Each outer wing panel of a survey drone needs a nose 210 mm long, of constant section. Height counts from the flat underside. The foremost point is 5 mm up; below it the surface rounds into the underside with a 5 mm radius. Above it the surface follows a 5 mm radius through 42 degrees, then a 25 mm radius to a height of 14 mm at 9 mm back. Skins of 0.4 mm plywood finish flush with it, the upper starting 3.8 mm back and the lower 5 mm back. Ribs behind can be cut to meet it. It sees flying dust and handling knocks, but little load. Two panels an aircraft make 40 a year.

The nose gives shape and a glue land rather than strength, because the spar carries the bending. Thin plywood won't follow a 5 mm radius, so this piece is solid. I use rigid foam, which is light and easy to sand, and cut it to length from one long profile. Paint covers the exposed face.

It is 9 mm deep from front to back. That gives the upper skin a land about 6 mm wide and the lower skin one of 4 mm, and a flat back for the ribs to butt against.

Both lands are rebated so that the skins lie flush: 0.5 mm deep above, for skin and glue, and 0.4 mm below. The section doesn't change along the length, so the same piece serves the left and the right panel.

CAD program (FreeCAD, mm):

```python
"""Outer leading edge."""

import math
import FreeCAD as App
import Part
from FreeCAD import Vector

GLUE = 0.1  # bond line
PANEL_X = 600
TAPER_X = 810
SKIN = 0.4
NOSE_R = 5  # flat-bottomed section, 12% thick
NOSE_CURVE = [(NOSE_R, 42), (25, 8)]  # radius and angle
LEADING_W = 9


def polar(centre, radius, degrees):
    """A point in the YZ plane, at an angle from +Y about a centre."""
    angle = math.radians(degrees)
    return centre + Vector(0, radius * math.cos(angle), radius * math.sin(angle))


def arc(centre, radius, a0, a1):
    points = [polar(centre, radius, a) for a in (a0, (a0 + a1) / 2, a1)]
    return Part.Arc(*points).toShape()


def leading_section(x):
    nose_end = NOSE_CURVE[0][1]
    upper_r = NOSE_CURVE[1][0]
    skin_start = nose_end + NOSE_CURVE[1][1]
    nose_centre = Vector(x, -NOSE_R, NOSE_R)
    upper_centre = polar(nose_centre, NOSE_R - upper_r, nose_end)

    # rebates for both skins
    rebate_r = upper_r - SKIN - GLUE
    back = math.degrees(math.acos((-LEADING_W - upper_centre.y) / rebate_r))
    corners = [
        polar(upper_centre, rebate_r, back),
        Vector(x, -LEADING_W, SKIN),
        Vector(x, -NOSE_R, SKIN),
        Vector(x, -NOSE_R, 0),
    ]
    edges = [
        arc(nose_centre, NOSE_R, -90, nose_end),
        arc(upper_centre, upper_r, nose_end, skin_start),
        Part.LineSegment(
            polar(upper_centre, upper_r, skin_start),
            polar(upper_centre, rebate_r, skin_start),
        ).toShape(),
        arc(upper_centre, rebate_r, skin_start, back),
    ]
    edges += [Part.LineSegment(a, b).toShape() for a, b in zip(corners, corners[1:])]
    return Part.Face(Part.Wire(edges))


start = 0
end = TAPER_X - PANEL_X

result = leading_section(start).extrude(Vector(end - start, 0, 0))
Part.show(result)
```
